This part closes the bottom of a fogger's square housing and carries its driver and blower, about 1 kg in all. It lies on a steel deck. Datum: housing centre; x left, y rearward, in mm.

- Housing: 346 square, corners cut by 12, screwed down through it by M5 at (±80, ±183).
- Deck opening below: 236 × 128, centred at (-2, 15). Cooling air enters there.
- Heat sink: 150 × 100 at (35, 10), fins along x, M3 threads 5 in from its corners.
- Blower bracket: M4 at (-110, 12) and (-110, 62).
- Connector on two M3 posts at (44, 100) and (44, 144).
- A 10 mm screw head stands up at (0, -99).
- The unit lifts straight off over deck fittings within x 60 to 149, y 76 to 142, and past leads rising from a 45 mm square post at (-124, 118).
- Damp air; 1,000 needed yearly.

The deck supports the housing's walls, so this sheet only has to carry the driver and blower over the opening and let air in. 2 mm aluminium is enough, laser cut flat and anodised against the damp. No bends are needed.

The outline follows the housing, with four ears for its M5 screws. Under the heat sink I cut nine slots, 72 × 6 mm, across the fins, so that every channel gets air. They open about 3,800 mm². The sink's and bracket's screws go in from below, and their heads hang in the deck's opening, so the sheet still lies flat.

A 95 × 72 mm window lets the unit rise over the deck's fittings. At the post the corner is left open, not holed, because leads that run off sideways would be trapped in a closed hole. The cut clears the post by 4.5 mm.

The connector's posts are clinched into 4.2 mm holes, drilled to size after the laser. A 14 mm hole clears the screw head.

The model, in FreeCAD:

```python
"""Fogger floor."""

import FreeCAD as App
import Part
from FreeCAD import Vector

SIDES = (1, -1)
CLEAR = {3: 3.4, 4: 4.5, 5: 5.5, 6: 6.6}  # ISO 273 medium clearance holes
SHEET_T = 2
POSTS = [(s * 124, 118) for s in SIDES]
FRONT_POST = (0, -99)
CLINCH_HOLE = 4.2
FOG_BOARD, BOARD_EDGE = (150, 100), 5
CONNECTOR_EAR = 5
BOX_SOCKET = (44, 122)
BOX_PLUG_W = 34
BOX_HALF = 173
BOX_CHAMFER = 12
FLOOR_OPENING, FLOOR_CORNER = ((95, 72), (104.5, 109)), 27  # of the fogger's floor: for socket and coupling; how far the edges of its open corner lie from the right post's middle
EARS = [(sx * 80, sy * 183) for sx in SIDES for sy in SIDES]
RISER = (-80, 56)
SINK_AT = (35, 10)
BLOWER_T = 30
BLOWER_Y = 37
BLOWER_FACE = RISER[0] - BLOWER_T / 2
BLOWER_FEET = [(-15, s * 25) for s in SIDES]


def corners(size, edge=BOARD_EDGE):
    return [(sx * (size[0] / 2 - edge), sy * (size[1] / 2 - edge)) for sx in SIDES for sy in SIDES]


def moved(points, x, y):
    return [(x + u, y + v) for u, v in points]


def rounded_plate(width, height, radius, x, y):
    """Plate with rounded corners, its low corner at x, y."""
    box = Part.makeBox(width, height, SHEET_T, Vector(x, y, 0))
    return box.makeFillet(radius, [e for e in box.Edges if e.BoundBox.ZLength > SHEET_T / 2])


def slot(length, width, x, y):
    """Slot along y, centred on x, y."""
    r = width / 2
    h = length / 2 - r
    a, b = Vector(x + r, y - h, 0), Vector(x + r, y + h, 0)
    c, d = Vector(x - r, y + h, 0), Vector(x - r, y - h, 0)
    wire = Part.Wire([
        Part.LineSegment(a, b).toShape(),
        Part.Arc(b, Vector(x, y + h + r, 0), c).toShape(),
        Part.LineSegment(c, d).toShape(),
        Part.Arc(d, Vector(x, y - h - r, 0), a).toShape(),
    ])
    return Part.Face(wire).extrude(Vector(0, 0, SHEET_T))


SINK_SCREWS = moved(corners(FOG_BOARD), *SINK_AT)
BOX_SOCKET_SCREWS = moved([(0, s * (BOX_PLUG_W / 2 + CONNECTOR_EAR)) for s in SIDES], *BOX_SOCKET)

b, c = BOX_HALF, BOX_HALF - BOX_CHAMFER
outline = [(b, -c), (b, c), (c, b), (-c, b), (-b, c), (-b, -c), (-c, -b), (c, -b)]
outline = [Vector(x, y, 0) for x, y in outline]
floor = Part.Face(Part.makePolygon(outline + outline[:1])).extrude(Vector(0, 0, SHEET_T))
floor = floor.multiFuse([rounded_plate(30, 22, 5, x - 15, y - 11) for x, y in EARS]).removeSplitter()

# air comes in under the heat sink
cuts = [slot(72, 6, SINK_AT[0] + 12 * (i - 4), SINK_AT[1]) for i in range(9)]

# the fogger lifts off over its socket and the overflow's coupling
(width, height), (x, y) = FLOOR_OPENING
cuts.append(rounded_plate(width, height, 6, x - width / 2, y - height / 2))

# and past the leads that come up the right post
cuts.append(rounded_plate(BOX_HALF, BOX_HALF, 10, POSTS[1][0] + FLOOR_CORNER - BOX_HALF, POSTS[1][1] - FLOOR_CORNER))

for d, places in ((CLEAR[5], EARS), (14, [FRONT_POST]), (CLEAR[3], SINK_SCREWS), (CLINCH_HOLE, BOX_SOCKET_SCREWS), (CLEAR[4], moved(BLOWER_FEET, BLOWER_FACE, BLOWER_Y))):
    for x, y in places:
        cuts.append(Part.makeCylinder(d / 2, SHEET_T, Vector(x, y, 0)))

result = floor.cut(cuts).removeSplitter()
Part.show(result)
```
